A satellite antenna on a drone's arm needs a weatherproof cover that radio signals pass through.

What it fits, measured up from its seat:
- The seat is a round flange, 49.4 mm across. A locating ring on it is 45.9 mm outside at the foot, 45.4 mm at its top and 2.5 mm high.
- The antenna has a base 42 mm across and 1.6 mm thick. Above that it is 32 mm across, up to 28 mm. The cover should stay a few millimetres clear of its upper part.

What it endures:
- Rain and water jets, sun, frost.
- Air flow in flight and handling when the arms are folded.

Water must not stand on top. 40,000 are needed a year.

Radio passes through plain plastic, so the cap is unfilled PC-ABS with a 2 mm wall, which thickens to nearly 2.5 mm at the top's rounded edge. Injection moulding suits the number and gives a clean rim to bond.

Its shape is a slim cone, 50 mm across at the rim and 43 mm at 35 mm height. That slope of nearly 6° releases it from the mould without further draft. The top is domed by 2 mm so that water runs off, and its edge is rounded by 2.5 mm.

The inside is 46 mm wide at the rim and slopes as the locating ring does, so it drops over the ring with about 0.05 mm of play. The ring centres it and gives the adhesive a second face besides the rim.

Above the antenna at least 5 mm stays free, and more than 3 mm beside its upper part.

CAD program (CadQuery, mm):

```python
"""RTK cap. Its rim, and so the seat that the brief measures from, lies at z = 30 (RTK_Z)."""

import math

import cadquery as cq

WALL = 2
RTK_Z = 30
RTK_TOP = 65
RTK_D = 50
RTK_TOP_D = 43
RTK_CROWN = 2


def rtk_form(inset):
    r, top = RTK_TOP_D / 2 - inset, RTK_TOP - inset
    apex = top + RTK_CROWN
    crown_r = (r**2 + RTK_CROWN**2) / (2 * RTK_CROWN)
    crown_mid = (r / 2, apex - crown_r + math.sqrt(crown_r**2 - (r / 2) ** 2))
    section = (
        cq.Workplane("XZ")
        .moveTo(0, apex)
        .lineTo(0, RTK_Z)
        .lineTo(RTK_D / 2 - inset, RTK_Z)
        .lineTo(r, top)
        .threePointArc(crown_mid, (0, apex))
        .close()
    )
    shoulder = section.vertices(cq.selectors.NearestToPointSelector((r, 0, top))).vals()
    profile = section.val().fillet2D(2.5 - 0.75 * inset, shoulder)
    return cq.Workplane("XZ").add(profile).toPending().revolve(360, (0, 0, 0), (0, 1, 0))


result = rtk_form(0).cut(rtk_form(WALL))
```
